When a fault fires the trip magnet of a circuit breaker, a spring drives its plunger down 6 mm. This upright rod passes the stroke on to the trip shaft. Heights are from the top face of the magnet's frame, in the set position.
- Fixed to the rod: the plunger, from -42.5 to -21.5 mm, and a collar by which the magnet is reset, from -58.3 to -52.3 mm. Both have 3.03 mm bores.
- Above the plunger the rod runs through a steel core, a ring magnet and the frame, all bored 3.2 mm. It must not draw off the magnet's flux.
- The trip shaft's pin waits with its top at -78.1 mm, sloping 12.5°.
- The stroke must end on the frame's top face after 6 mm. The rod is put in from below.
- Spring: 38 N set, 27 N as the breaker trips.
- 2,000 a year.

A rod of plain steel would short-circuit the ring magnet that it passes through, and the plunger would no longer be held safely. Stainless 304, even when drawn, is only weakly magnetic and needs no plating in the narrow bores.

The rod is 3 mm drawn bar, 89.5 mm long. It slides with 0.2 mm of play through core, magnet and frame, and fits plunger and collar closely enough for retaining compound. Since no place is thicker than 3 mm, everything can be threaded on from an end. 

Its tip stands at -77.5 mm, about 0.4 mm clear of the sloping pin, so the set magnet does not lean on the trip shaft.

The upper end has an M3 thread, 7 mm long, with a 2.3 mm relief behind it. A lock nut goes on there once the rod is through the frame. Set 6 mm above the frame, it lands on it and ends the stroke.

CAD program (CadQuery, mm):

```python
"""Trigger rod. Not magnetic; a lock nut on its threaded top ends the stroke on the frame.

Drawn upside down: Z runs down from the threaded top, which stands 12 mm above the frame's top face when set.
"""

import cadquery as cq

RELIEF = 1.1  # behind a short thread
WALL_X = 43
WALL_T = 4
WALL_OUT = WALL_X + WALL_T
TRIP_SHAFT = (23, 240)
COIL_OFF = 12.5
COIL_LONG = 40
COIL_STROKE = 6
UNDERVOLTAGE_COIL = (COIL_OFF - WALL_X, 47, 310)
TRIGGER_COIL = (-WALL_OUT - COIL_OFF, 47, 285)
ROD_D = 3
ROD_GROOVE = 2.3
TRIGGER_THREAD = 7
UNDERVOLTAGE_ROD = (TRIP_SHAFT[1] + 1.5, UNDERVOLTAGE_COIL[2] + COIL_LONG, 353.5)
TRIGGER_ROD = (UNDERVOLTAGE_ROD[0] + COIL_STROKE, TRIGGER_COIL[2] + COIL_LONG + COIL_STROKE, 337)

tip, _, top = TRIGGER_ROD
rod = (
    cq.Workplane("XY")
    .circle(ROD_D / 2)
    .extrude(TRIGGER_THREAD)
    .faces(">Z")
    .workplane()
    .circle(ROD_GROOVE / 2)
    .extrude(RELIEF)
    .faces(">Z")
    .workplane()
    .circle(ROD_D / 2)
    .extrude(top - tip - RELIEF - TRIGGER_THREAD)
    .faces("<Z or >Z")
    .edges()
    .chamfer(0.3)
)

result = rod
```
